Each motor carries its electrical data on a plate that must stay fixed and readable for the motor's life, through splashes and wiping. It goes on the top of an aluminium housing, a land 105 mm wide, of which 103.4 mm is flat between edges rounded to 0.8 mm, crossed lengthways by four grooves up to 11 mm wide. Four holes of 2.45 mm, 6 mm deep, are drilled there, 97 mm apart across the land and 54 mm apart along it, for drive rivets of 2.5 x 5 mm with 5 mm heads. The plate must lie flat over the grooves and leave no sharp corner for a hand to catch. We need 300 a year.

The rivets are short, so the plate has to be thin: at 0.5 mm it leaves 4.5 mm of each shank in the housing. In 5052-H32 aluminium that is still stiff enough to bridge an 11 mm groove, and it does not rust.

I make it 103 by 61 mm, which keeps it 0.2 mm inside the flat on each side. At the full 105 mm of the land, the two 61 mm edges would stand out 0.8 mm over the land's rounded edges, where a hand or a cloth can catch them. The rivet heads lie 0.5 mm inside those edges, and 1 mm inside the other two. The holes are 2.7 mm, which gives the rivets 0.2 mm of play for errors in the drilled pattern. The corners have a 3.5 mm radius, nearly concentric with the rivets, so each head holds its corner down. Laser cutting does outline and holes in one go; the edges are brushed by hand, because sheet this thin would bend in a tumbler.

A blank plate would tell nobody anything. The motor's electrical data is engraved in its face, 0.1 mm deep, before it is riveted on, so that wiping can't take it off: three phases, 230 V, 12 A, 2.8 kW at 1500 rpm, in letters 5 mm high. That leaves 0.4 mm of sheet under the letters. The program notes the engraving but doesn't model the letters.

The part in CadQuery (millimetres):

```python
"""Rating plate."""

import cadquery as cq

PLATE_W = 103  # inside the land's 103.4 mm flat
PLATE_L = 61
PLATE_T = 0.5
PLATE_R = 3.5
RIVET_X = 97
RIVET_Y = 54
PLATE_HOLE = 2.7

# the electrical data is engraved 0.1 mm deep in the upper face; its letters aren't modelled
plate = (
    cq.Workplane("XY")
    .box(PLATE_W, PLATE_L, PLATE_T, centered=(True, True, False))
    .edges("|Z")
    .fillet(PLATE_R)
    .faces(">Z")
    .workplane(origin=(0, 0, PLATE_T))
    .rarray(RIVET_X, RIVET_Y, 2, 2)
    .hole(PLATE_HOLE)
)

result = plate
```
